A robot's hood has a slot 50 mm wide down its back and over its top, so that it can be lifted past a fixed hose. This strip fills the slot and stays on the robot. Datum: elbow axis on the arm's underside, x forward, mm.

- Hood outside: radius 66 at z 10, leaning in by 0.5°, top at z 309, top edge rounded 14; wall 3
- Below: arm ledge at z 10; rim of radius 61.5 up to z 29, M3 thread at z 16 facing back
- Above: port plate, top at z 300, rear edge of radius 47, M3 thread at x −41; a round boss of 61 dia stands on it
- The hood slides up and down past the strip
- Should look like part of the hood; dust must not blow straight in
- 200 a year

The strip curves round the elbow, bends over the top and has lips behind its edges. That shape would need a costly mould for 200 a year, while PA12 powder needs none. It is sintered upright and dyed to match the hood.

The outside repeats the hood's radius, lean and 14 mm edge, so it lies flush. It is 49 mm wide, half a millimetre clear on each side. Behind each edge a lip 2 mm thick reaches 6 mm past the slot's edge and covers the gap. It stands 1.5 mm off the hood's inside, so the hood slides freely.

Lips that ended at z 290, below the rounded top edge, would leave the gap open for about 30 mm, and dust could blow straight in there. So they follow the hood's rounded inside, 1.5 mm off it, and end 6 mm in over the port plate, which shields the rest. The strip between them is 6.5 mm thick there too, to carry them.

Above the rim the lips start at z 30, since sintering can lower them by 0.8 mm. That alone would leave the gap open for up to 1.8 mm, so each lip has a tip 1 mm thick that goes down in front of the rim to z 27. The hood's wall is milled to 2.5 mm there, and passes the tip 1 mm away.

At the bottom the strip is 4.5 mm thick and bears on the rim. At the top it rests on the port plate and ends 1 mm from the boss. One M3 screw holds each end; the upper head is sunk, on a seat 4.5 mm above the plate.

Sintered PA12 can be off by 0.3%. That is 0.85 mm over the 284 mm from the port plate down to the lower screw, where a round 3.4 mm hole would give only 0.2 mm each way. So that hole is an upright slot of 3.4 x 5.4 mm, which gives 1.2 mm each way. The foot ends at z 11, 1 mm clear of the ledge, since it can come 0.87 mm lower.

CAD program (CadQuery, mm):

```python
"""Hood back. Fills the hood's slot flush, with a lip behind each edge. It stays on rim and port plate when the hood is lifted."""

import math
import cadquery as cq

CLEARANCE = {3: 3.4, 4: 4.5, 5: 5.5, 6: 6.6, 10: 11}
REAR_R = 66
LEDGE = 10
RIM_Z = 29
HOOD_GAP = 1.5
HOOD_TOP = 309
HOOD_EDGE_R = 14
HOOD_WALL = 3
HOOD_DRAFT = 0.5
HOOD_SCREW_Z = 16
GLAND_BOSS_D = 61
BOSS_GAP = 1
BACK_W, BACK_GAP, BACK_LIP, BACK_LIP_T, BACK_LIP_Z, BACK_SCREW_X, BACK_SEAT_D, BACK_SEAT_T = 50, 0.5, 6, 2, (27, 30), -41, 6.5, 4.5  # the lips start in front of the rim, and over it
BACK_TIP_T, BACK_FOOT_Z, BACK_SLOT_L = 1, 11, 5.4  # foot and slot leave room for the sintering error
PILLAR_L = 265
PORT_T = 6
PORT_REAR_R = 47


def tan(degrees):
    return math.tan(math.radians(degrees))


RIM_INSET = HOOD_WALL + HOOD_GAP
PORT_DECK = RIM_Z + PILLAR_L + PORT_T
BACK_SEAT_Z = PORT_DECK + BACK_SEAT_T


def on_back(inset, z):
    """A point of the hood's section behind the elbow."""
    return REAR_R - inset - (z - LEDGE) * tan(HOOD_DRAFT), z


def turned_strip(points, insets, width):
    """The rear strip of a turned section, rounded at the top edge at each inset."""
    section = cq.Sketch().polygon([*points, points[0]])
    for inset in insets:
        corner = cq.selectors.NearestToPointSelector((*on_back(inset, HOOD_TOP - inset), 0))
        section = section.reset().vertices(corner).fillet(HOOD_EDGE_R - inset)
    rear = (
        cq.Workplane("XY")
        .box(2 * REAR_R, width, HOOD_TOP, centered=(False, True, False))
        .translate((-2 * REAR_R, 0, 0))
    )
    return (
        cq.Workplane("XZ")
        .placeSketch(section.reset())
        .revolve(360, (0, 0, 0), (0, 1, 0))
        .intersect(rear)
    )


(tip, low), hub, rim = BACK_LIP_Z, GLAND_BOSS_D / 2 + BOSS_GAP, REAR_R - RIM_INSET
lip_face, lip_back, lip_end = HOOD_WALL + HOOD_GAP, HOOD_WALL + HOOD_GAP + BACK_LIP_T, PORT_REAR_R - BACK_LIP
over, under = HOOD_TOP - lip_face, HOOD_TOP - lip_back

# from the tip in front of the rim, round the top edge, to over the port plate
lips = turned_strip(
    [
        (rim, tip),
        (rim + BACK_TIP_T, tip),
        (rim + BACK_TIP_T, low),
        on_back(lip_face, low + BACK_LIP_T),
        on_back(lip_face, over),
        (lip_end, over),
        (lip_end, under),
        on_back(lip_back, under),
        on_back(lip_back, low),
        (rim, low),
    ],
    (lip_face, lip_back),
    BACK_W + 2 * BACK_LIP,
)

p = turned_strip(
    [
        on_back(0, BACK_FOOT_Z),
        on_back(0, HOOD_TOP),
        (hub, HOOD_TOP),
        (hub, PORT_DECK),
        (PORT_REAR_R, PORT_DECK),
        (PORT_REAR_R, under),
        on_back(lip_back, under),
        on_back(lip_back, low),
        (rim, low),
        (rim, BACK_FOOT_Z),
    ],
    (0, lip_back),
    BACK_W - 2 * BACK_GAP,
).union(lips)

# upright slot for the lower screw
slot = (
    cq.Workplane("YZ", origin=(-REAR_R, 0, HOOD_SCREW_Z))
    .slot2D(BACK_SLOT_L, CLEARANCE[3], 90)
    .extrude(2 * HOOD_WALL)
)

result = (
    p.cut(slot)
    .copyWorkplane(cq.Workplane("XY", origin=(0, 0, HOOD_TOP)))
    .pushPoints([(BACK_SCREW_X, 0)])
    .cboreHole(CLEARANCE[3], BACK_SEAT_D, HOOD_TOP - BACK_SEAT_Z, HOOD_TOP - PORT_DECK)
)
```
